Please design the first pinion of a toy's gear train. It sits on the motor and turns at 8,000 rpm both ways with 1 mN m; noise matters.

All distances run along the shaft from the motor's face.
- Shaft: 2 mm, knurled, 9.5 mm long. The motor's nose is 6 mm across and 1.6 mm high.
- Driven wheel: nylon, 28 teeth, module 0.5, 20 degrees, profile shift -0.4, 14.8 mm over the tips and 12.35 mm at the root. Its face lies between 2.8 and 4.8 mm. Ratio 3.5 to 1.
- Centre distance 9.0 mm; tolerances can add up to 0.25 mm.
- Another wheel passes 3.1 mm from the shaft's axis, between 5.5 and 7.5 mm.

Greased, indoors. 100,000 a year.

The ratio fixes 8 teeth. With so few, the root is the problem: unshifted, it would be 2.65 mm across and leave 0.35 mm of wall over the bore. A profile shift of +0.4 matches the wheel and brings the root to 3.05 mm and the wall to 0.55 mm.

Acetal runs quietly on nylon, and moulding gives the teeth at no extra cost. The load is small, 1 mN m / 2 mm = 0.5 N.

The tips are 5.25 mm across. They clear the wheel's root by 0.2 mm and the passing wheel by almost 0.5 mm. The wheel's tips clear the pinion's root by only 0.075 mm, so the case must be toleranced to let the 0.25 mm only widen the centres: if they are more than 0.075 mm too close, the gears jam. If the centres are 0.25 mm too wide, the teeth only just hand over from one to the next, and that will be heard.

The bore is 1.95 mm, a press fit on the knurl. I make the pinion 4.2 mm long for grip, though the wheel is only 2 mm wide. It starts 2.0 mm from the motor's face, 0.4 mm clear of the nose.

The model, in OpenSCAD:

```openscad
// Motor pinion. The motor's face is at z = 8.8, and its shaft points to -z.

$fn = 96;

FIT = 0.1;  // between mouldings that nest
GRIP = 0.05;
MODULE = 0.5;
PRESSURE_ANGLE = 20;
BACKLASH = 0.08;
TEETH = 8;
SHIFT = 0.4;
ADDENDA = [0.85, 1.2];  // of pinion and wheel, in modules: the long teeth stay in mesh with the centres 0.25 too wide
PINION_Z = [2.6, 6.8];
MOTOR_SHAFT = [2, 9.5];
eps = 0.01;

pitch = MODULE * TEETH / 2;
dedendum = max(1.25, ADDENDA[1] + 0.15);
base = pitch * cos(PRESSURE_ANGLE);
root = pitch - MODULE * (dedendum - SHIFT);
tip = pitch + MODULE * (ADDENDA[0] + SHIFT);

function polar(radius, degrees) = radius * [cos(degrees), sin(degrees)];

// Half the angle that a tooth spans at radius r.
function half(r) =
    let (roll = acos(min(base / r, 1)), deg = 180 / PI)
    (90 + deg * (2 * SHIFT * tan(PRESSURE_ANGLE) - BACKLASH / 2 / MODULE)) / TEETH
    + deg * tan(PRESSURE_ANGLE) - PRESSURE_ANGLE - deg * tan(roll) + roll;

// Points on the arc from a through b to c.
function arc(a, b, c, steps = 12) =
    let (
        u = b - a,
        v = c - a,
        centre = a + [v.y * (u * u) - u.y * (v * v), u.x * (v * v) - v.x * (u * u)] / (2 * cross(u, v)),
        p = a - centre,
        q = c - centre,
        start = atan2(p.y, p.x),
        sweep = atan2(cross(p, q), p * q)
    )
    [for (i = [0:steps]) centre + polar(norm(p), start + sweep * i / steps)];

// The involute outline, with a tooth on +x.
module tooth_ring() {
    foot = max(base, root);
    middle = (foot + tip) / 2;
    polygon([
        for (k = [0:TEETH - 1])
            let (at = 360 * k / TEETH)
            each concat(
                root < base ? [polar(root, at - half(root))] : [],
                arc(polar(foot, at - half(foot)), polar(middle, at - half(middle)), polar(tip, at - half(tip))),
                arc(polar(tip, at + half(tip)), polar(middle, at + half(middle)), polar(foot, at + half(foot))),
                root < base ? [polar(root, at + half(root))] : []
            )
    ]);
}

// A through hole with a chamfered mouth at the top.
module hole(d, mouth, floor, lead_in) {
    rotate_extrude()
        polygon([
            [0, floor - eps],
            [d / 2, floor - eps],
            [d / 2, mouth - lead_in],
            [d / 2 + lead_in + eps, mouth + eps],
            [0, mouth + eps]
        ]);
}

difference() {
    translate([0, 0, PINION_Z[0]])
        linear_extrude(PINION_Z[1] - PINION_Z[0])
            tooth_ring();
    hole(MOTOR_SHAFT[0] - GRIP, PINION_Z[1], PINION_Z[0], lead_in = FIT);
}
```
